Design the right side and top of a coil winder's housing, 140 mm wide and 178 mm high outside; 2,000 a year are needed, and hands touch its edges. With y from the front foot line and z from the underside, it holds a steel bearing boss, 48 mm across at y = 74, z = 137.5, which is machined in place and pushed outward with 60 N, and a pedal socket with a 14.5 mm spigot at y = 63, z = 43.5 and M3 screws 16.5 mm above and below. It meets a 6 mm steel sole, 136 mm wide and ending at y = 117, a flat left wall whose top edge is at z = 169, and a steel rear wall whose outer face stands at y = 102 up to z = 103, then slopes out at 45° to y = 120, while the front panel, 9 mm deep with its face leaning back 8° from the foot line, must not touch it.

One sheet makes both the side and the top, so the right-hand top edge is a fold and needs no weld. It is 2 mm DC01, laser cut and bent.

A full left side can't be folded on as well. The sides are 178 mm high and the top is only 140 mm wide, so at the last bend the first side would swing across the press brake's punch. The sheet therefore ends in a 9 mm return. The left wall is butt welded to it on the flat, where the seam can be ground flush, and both top edges keep the same folded radius.

The boss's hole is 48.2 mm. Its 0.1 mm of play to a side lets the boss be lined up before welding, and machining afterwards corrects the rest. The front edge stays 0.3 mm behind the panel's rim. The socket's M3 nuts are clinched into 4.2 mm holes, so none has to be held from inside.

The blank is tumbled to break its cut edges, and powder coated after welding.

The model, in CadQuery:

```python
"""Housing shell. Right side and top, with a short return to which the left wall is welded."""

from math import cos, radians, tan
import cadquery as cq

BASE_H = 25
HOUSING_Y, HOUSING_W, HOUSING_H, LEAN = 19, 140, 178, 8
LOWER_DEPTH, UPPER_DEPTH, TOE_DEPTH = 102, 120, 117
STEP_Z = 103  # the rear wall steps out at 45 degrees
SEAM_Z, BOSS_HOLE = 169, 48.2
SHEET = 2
SHEET_R = 1
SOLE_T = 6
WALL_X = HOUSING_W / 2
CLINCH_HOLE = 4.2  # for self-clinching nuts and standoffs M3
PANEL_GAP = 0.3  # keeps the front panel's rim clear of the walls
AXIS_Y, AXIS_Z = 93, 162.5
PANEL_LIP = 9
SOCKET_Y = 82
SOCKET_Z = 68.5
SOCKET_SCREWS = 33
SOCKET_HOLE = 15

SOCKET_HOLES = [(0, -SOCKET_SCREWS / 2), (0, SOCKET_SCREWS / 2)]
WALL_FOLD = [(LOWER_DEPTH, SOLE_T), (LOWER_DEPTH, STEP_Z), (UPPER_DEPTH, STEP_Z + UPPER_DEPTH - LOWER_DEPTH), (UPPER_DEPTH, HOUSING_H - SHEET)]


def housing_side():
    """Side view of the housing, with the hole for a bearing boss, across the full width."""
    def front(z):
        return (PANEL_LIP + PANEL_GAP) / cos(radians(LEAN)) + z * tan(radians(LEAN))

    bend = HOUSING_H - SHEET - SHEET_R
    side = (
        cq.Workplane("YZ")
        .polyline([(front(0), 0), (TOE_DEPTH, 0), (TOE_DEPTH, SOLE_T), *WALL_FOLD[:3], (UPPER_DEPTH, HOUSING_H),
                   (front(HOUSING_H), HOUSING_H), (front(HOUSING_H), bend), (front(bend - 3), bend - 3)])
        .close()
        .moveTo(AXIS_Y - HOUSING_Y, AXIS_Z - BASE_H)
        .circle(BOSS_HOLE / 2)
        .extrude(WALL_X, both=True)
    )
    for point, radius in zip(WALL_FOLD, (SHEET_R, SHEET_R, SHEET + SHEET_R)):
        side = side.edges("|X").edges(cq.selectors.NearestToPointSelector((0, *point))).fillet(radius)
    return side


inside = (
    cq.Workplane("XY")
    .box(HOUSING_W - 2 * SHEET, UPPER_DEPTH, HOUSING_H - SHEET, centered=(True, False, False))
    .edges("|Y and >Z")
    .fillet(SHEET_R)
)
below_seam = (
    cq.Workplane("XY", origin=(-WALL_X, 0, 0))
    .box(SHEET, UPPER_DEPTH, SEAM_Z, centered=False)
)

# pedal socket and its two clinch nuts
socket = (
    cq.Workplane("YZ", origin=(0, SOCKET_Y - HOUSING_Y, SOCKET_Z - BASE_H))
    .circle(SOCKET_HOLE / 2)
    .pushPoints(SOCKET_HOLES)
    .circle(CLINCH_HOLE / 2)
    .extrude(WALL_X)
)

shell = (
    cq.Workplane("XY")
    .box(HOUSING_W, UPPER_DEPTH, HOUSING_H, centered=(True, False, False))
    .edges("|Y and >Z")
    .fillet(SHEET_R + SHEET)
    .cut(inside)
    .cut(below_seam)
    .intersect(housing_side())
    .cut(socket)
)

result = shell
```
